- Frame that holds the cranks, motor and speed sensor of an orbital shaker in line.
- Datum in mm: x from the centre, y to the rear, z from the sheet floor it stands on.
- Three vertical cranks at (0,61) and (±65,-42) share one steel plate. Each runs in two 6000 bearings (10 x 26 x 8), 10 apart, the upper one's top at z=32.8. Disc springs, 20 across, sit below the lower bearing.
- One crank may take 101 N, turning with it, at z=63.3.
- M4 fixings at z=32.8: motor plate (±38,-84); sensor (105.7,-57.1), (93.1,-75.1).
- M4 fixings from below: feet (±130,-89), (±130,139); floor (0,-42), (±65,100).
- Keep clear: power supply, 52 x 89 with 2 mm corners round (-117,12), its 42 wide ends at y=-42.5 and 66.5; balance weight, 29 to 69 mm from the rear crank's axis, above z=25; motor, 45 across, which hangs at (0,-84) down to z=4.8 and slides 3 mm to front and rear to tension the belt.
- Indoors, 5 to 40 °C.
- 1,500 a year.

Everything that must stay aligned sits on one grey iron casting. Iron expands nearly as the steel plate does, so crank spacing and plate stay matched. A welded frame would need stress relief before boring.

- **Wells:** each is bored 26 mm deep for two bearings and a 10 mm spacer. All three are bored from above in one set-up. A 22 mm through bore leaves a 2 mm shoulder and passes the 20 mm springs.
- **Fit:** 101 N at the pin gives 101 x 52.5 / 18 = 295 N on the upper bearing. This load turns against the outer rings, so they are pressed into 26 M7.
- **Retaining screws:** M4, 17 mm either side of each axis, with 12 mm washers that lap 2 mm over the upper bearing's outer ring.
- **Arms:** 24 mm wide, they run from the wells to the feet. They stand on 1.5 mm pads, so only the pads need milling underneath.
- **Power supply:** a full foot round the left well, 28 mm in radius, would clear the supply's corner by only 0.27 mm, less than a sand casting varies. A drafted flat cuts the foot back by 1.5 mm toward that corner, which leaves 1.8 mm.
- **Casting:** 2 degrees of draft and 3 mm fillets at the posts. Four 5.5 mm holes bolt the casting down for machining.

CAD program (CadQuery, mm):

```python
"""Drive base. Here z = 0 lies 11.2 mm below the sheet floor, whose top is at FLOOR."""

import math
import cadquery as cq

PAN_T = 1.2
FOOT_H = 10
FLOOR = FOOT_H + PAN_T
FEET = [(x, y) for y in (-89, 139) for x in (-130, 130)]
M5_CLEAR = 5.5
CRANKS = [(0, 61), (-65, -42), (65, -42)]
MAIN_BEARING = (10, 26, 8)
BASE_T, BASE_ARM, WELL_D, WELL_TOP, WELL_CLEAR, SPACER_H, CAST_DRAFT, CAST_FILLET = 9, 24, 46, 44, 22, 10, 2, 3
WELL_FLOOR = WELL_TOP - 2 * MAIN_BEARING[2] - SPACER_H
WELL_LEAD = 1.2
RETAINERS = [(x + side * 17, y) for x, y in CRANKS for side in (-1, 1)]
BASE_PARTING, BASE_SCREWS, CLAMP_HOLES = FLOOR + 1.5, [(0, -42), (-65, 100), (65, 100)], [(-30, -42), (30, -42), (-97, 112), (97, 112)]
TIGHT = 0.008
TAP_DEPTH = 9.5
DRILL_DEPTH = 12
MOTOR = (0, -84)
MOTOR_EARS = 38
MOTOR_POSTS = [(side * MOTOR_EARS, MOTOR[1]) for side in (-1, 1)]
SENSOR_TURN = -35
SENSOR = (
    cq.Location((CRANKS[2][0], CRANKS[2][1], WELL_TOP))
    * cq.Location((0, 0, 0), (0, 0, 1), SENSOR_TURN)
    * cq.Location((42, 0, 0))
)
SENSOR_HOLES = [(0, -11), (0, 11)]
SUPPLY_CORNER, FOOT_RELIEF = (-93, -30.5), 1.5  # centre of the power supply's rounded corner; the left well's foot is cut back toward it


def point(place, x, y):
    return (place * cq.Location((x, y, 0))).toTuple()[0]


def bore(body, diameter, low, high, at):
    tool = cq.Workplane("XY", origin=(0, 0, low)).pushPoints(at).circle(diameter / 2).extrude(high - low)
    return body.cut(tool)


def tapped(body, places, size=4, pitch=0.7, thread=TAP_DEPTH, depth=DRILL_DEPTH):
    """Blind tapped holes that go down from each place."""
    core = (size - pitch) / 2
    hole = (
        cq.Workplane("XZ")
        .polyline([
            (0, 0), (0, -depth), (core, core * math.tan(math.radians(20)) - depth),
            (core, -thread), (size / 2, -thread), (size / 2, 0),
        ])
        .close()
        .revolve(360, (0, 0, 0), (0, 1, 0))
    )
    for place in places:
        body = body.cut(hole.translate(place))
    return body


def bosses(height, grow=0):
    """Drafted bosses for the wells, the motor posts and the sensor."""
    return (
        cq.Workplane("XY", origin=(0, 0, BASE_PARTING))
        .pushPoints(CRANKS).circle(WELL_D / 2 + 1 + grow)
        .pushPoints(MOTOR_POSTS).circle(8.5 + grow)
        .pushPoints([point(SENSOR, 0, 0)[:2]]).slot2D(37 + 2 * grow, 14 + 2 * grow, 90 + SENSOR_TURN)
        .extrude(height, taper=CAST_DRAFT)
    )


def base_casting(stock=0):
    """The iron frame with its wells, posts and pads; stock stands on the faces that are milled."""
    main, left, right = CRANKS
    arms = [(main, FEET[2]), (main, FEET[3]), (left, FEET[0]), (right, FEET[1]), (left, MOTOR_POSTS[0]), (right, MOTOR_POSTS[1]),
            (main, left), (main, right), (left, right)]
    top = FLOOR + BASE_T
    casting = bosses(WELL_TOP + stock - BASE_PARTING).union(bosses(top - BASE_PARTING, CAST_FILLET + 1))
    collars = casting.faces("|Z").faces("<Z[1]").vals()
    roots = [edge for collar in collars for wire in collar.innerWires() for edge in wire.Edges()]
    casting = casting.newObject(roots).fillet(CAST_FILLET)
    # A drafted flat on the left well's foot clears the power supply
    flat = WELL_D / 2 + 1 + CAST_FILLET + 1 - FOOT_RELIEF
    relief = (
        cq.Workplane("XY", origin=(left[0], left[1], BASE_PARTING))
        .transformed(rotate=(0, 0, math.degrees(math.atan2(SUPPLY_CORNER[1] - left[1], SUPPLY_CORNER[0] - left[0]))))
        .center(flat + 5, 0)
        .rect(10, BASE_ARM)
        .extrude(top + CAST_FILLET - BASE_PARTING, taper=-CAST_DRAFT)
    )
    casting = casting.cut(relief)
    for (x0, y0), (x1, y1) in arms:
        arm = (
            cq.Workplane("XY", origin=(0, 0, BASE_PARTING))
            .center((x0 + x1) / 2, (y0 + y1) / 2)
            .slot2D(math.hypot(x1 - x0, y1 - y0) + BASE_ARM, BASE_ARM, math.degrees(math.atan2(y1 - y0, x1 - x0)))
            .extrude(top - BASE_PARTING, taper=CAST_DRAFT)
        )
        casting = casting.union(arm)
    pads = (
        cq.Workplane("XY", origin=(0, 0, BASE_PARTING))
        .pushPoints(FEET + BASE_SCREWS)
        .circle(BASE_ARM / 2 - 1)
        .extrude(FLOOR - stock - BASE_PARTING, taper=15)
    )
    return casting.union(pads)


def base_top_holes():
    return RETAINERS + MOTOR_POSTS + [point(SENSOR, *p)[:2] for p in SENSOR_HOLES]


base = base_casting()
base = bore(base, WELL_CLEAR, FLOOR, WELL_TOP, CRANKS)
base = bore(base, MAIN_BEARING[1] - TIGHT, WELL_FLOOR, WELL_TOP, CRANKS)  # M7
base = base.cut(
    cq.Workplane("XY", origin=(0, 0, WELL_TOP - WELL_LEAD))
    .pushPoints(CRANKS)
    .circle((MAIN_BEARING[1] - TIGHT) / 2)
    .extrude(WELL_LEAD, taper=-30)
)
base = bore(base, 4, FLOOR, FLOOR + BASE_T, FEET + BASE_SCREWS)
base = bore(base, M5_CLEAR, FLOOR, FLOOR + BASE_T, CLAMP_HOLES)
base = tapped(base, [(x, y, WELL_TOP) for x, y in base_top_holes()])

result = base
```
